A breaker on rollers is drawn out along two channel rails. At the front of each rail this part ends the travel, and it comes off when the breaker has to roll out onto a lifting table. Sizes run from the rail's front tip and from the back of its web.

- Rail: 42 between flanges, each 3 thick and reaching 18 out. Each flange has a 5.5 hole 6 behind the tip and 12 out.
- What it stops: a roller screw's head, 16 in diameter, from 6.6 to 13.6 out. The head's centre must halt 20 behind the tip.
- The roller's flange, 24 in diameter, reaches 6.4 out and must not touch first. That is with the breaker midway between the rails; it can shift 0.6 sideways, and the roller 0.2 on its screw, which brings the flange to 7.2.
- A 3 thick plate that closes the rail's end is fixed to the part's front and comes off with it.
- Load: 250 N, one hand's pull.
- 1000 pieces a year.

The part is a short post across the mouth of the rail. S235 flat bar, 12 x 8, is sawn to 42, which fills the space between the flanges, and tapped M5 at each end. Two screws through the flanges hold it, and taking them out opens the rail. The end plate is welded to it, so both leave in one piece.

The 12 side lies along the rail. With the front face at the tip, the rear face meets the 16 head when its centre is 12 + 8 = 20 back, as asked.

The 8 side runs from 8 to 16 out. A 10 side, from 7 to 17, would catch nearly the whole head, but miss the roller's flange by 0.6 only while the breaker runs midway. With the side play taken up, the flange would overlap it by 0.2, and if the larger flange struck first, the travel would end 4 early. The 8 side clears the flange by 0.8 at worst and still catches 5.6 of the head's 7, or 5 when the breaker has shifted the other way.

As a beam over 42, the bar sees 250 x 42 / 4 = 2.6 N m. On 192 mm³ that is 14 MPa, which leaves a wide margin for a careless pull.

CAD program (FreeCAD, mm):

```python
"""Rail stop. The origin is the middle of the bar, 6 behind the rail's tip and 12 out from the back of its web; x runs out from the web, y along the rail and z from flange to flange."""

import FreeCAD as App
import Part
from FreeCAD import Vector

SIDES = (-1, 1)
RAIL_H = 48
RAIL_T = 3
RAIL_STOP = 12
RAIL_STOP_T = 8  # clears the roller's flange with all side play taken up

half = RAIL_H / 2 - RAIL_T
# screwed between the flanges; with it and the rail's end off, the breaker rolls out onto a lifting table
stop = Part.makeBox(RAIL_STOP_T, RAIL_STOP, 2 * half, Vector(-RAIL_STOP_T / 2, -RAIL_STOP / 2, -half))
for s in SIDES:
    stop = stop.cut(Part.makeCylinder(5 / 2, 12, Vector(0, 0, s * half), Vector(0, 0, -s)))

result = stop
Part.show(result)
```
